- The visible ring round a toy camera's lens. It holds the clear window in the camera head.
- Datum: the lens axis; heights run forward from the head's pivot axis.
- Pocket in the head: about 13.05 mm in diameter at its floor (height 9.2) and 13.15 at its rim (height 12.0).
- Window: flange 10.5 in diameter, from height 9.8 to 10.9; clear dome 8.8 in diameter, rising through the ring to 11.9.
- Camera lens: 6.6 in diameter, front at height 9.5; the middle of its glass lies at 9.1. The ring must stay out of its view, 60° to each side.
- No load but knocks and fingers; it must not stand out of the pocket.
- Seen from close by, so the face must look clean.
- 200,000 a year.

This is a trim part that also traps the window, so it is a cup with a hole, moulded in black ABS with a polished cavity for the face. Outside it measures 12.9 mm, which leaves about 0.1 mm all round for glue. Its face lies at 11.9, just under the pocket's rim.

The opening is 9.0 mm, 0.1 mm clear of the dome on each side. It is bevelled, from 9.0 mm across at height 11.25 to 11.2 mm across at the face. Seen from the middle of the lens's glass, the front edge lies 2.8 mm ahead and 5.6 mm out, or 63° off the axis. With a bevel of only 0.3 mm it would lie 4.8 mm out, at 59.7°, which just misses the 60° and can shade the edge of the picture. The lens's entrance pupil, where the view really opens, may lie deeper than the glass. The bevel clears 60° from a pupil as deep as height 8.7; before the mould is made, the lens's data must show that it lies no deeper. The front plate, which the bevel thins from 1 mm to 0.35 mm at the opening, stops the window's flange from in front, and a 1 mm skirt reaches down to the pocket's floor and sets the height. The flange ends 0.6 mm above that floor, so the window is glued to the ring; loose, it would rattle.

The gate would leave a stub that jams in the pocket. So one side of the ring has a flat 0.35 mm deep, and the stub stays inside the round. The skirt is still 0.65 mm thick there.

The part in build123d (millimetres):

```python
"""Lens bezel."""

import math
from build123d import *

def tan(degrees):
    return math.tan(math.radians(degrees))


WALL = 1.0
DRAFT = 1.0
HEAD_FRONT = 9.2
BARREL_END = 12.0
BEZEL_D = 12.9
WINDOW_D = 9.0
BEVEL_W = 1.1  # the opening's bevel keeps the ring out of the camera's view
BEVEL_H = 0.65
GATE_FLAT = 0.35  # depth of the flat on the ring's side, so that the gate's stub clears the pocket


def turned(points):
    """An outline of (radius, z) points, revolved about z."""
    return Solid.revolve(Face(Wire.make_polygon([(r, 0, z) for r, z in points])), 360, Axis.Z)


r, face, back = BEZEL_D / 2, BARREL_END - 0.1, BARREL_END - 0.1 - WALL
with BuildPart() as bezel:
    add(turned([(r - WALL, HEAD_FRONT), (r, HEAD_FRONT), (r - 0.05, face - 0.2), (r - 0.25, face), (WINDOW_D / 2 + BEVEL_W, face), (WINDOW_D / 2, face - BEVEL_H), (WINDOW_D / 2, back), (r - WALL - 0.04, back)]))
    split(bisect_by=Plane((r - GATE_FLAT, 0, HEAD_FRONT), z_dir=(1, 0, tan(DRAFT))), keep=Keep.BOTTOM)

result = bezel.part
```
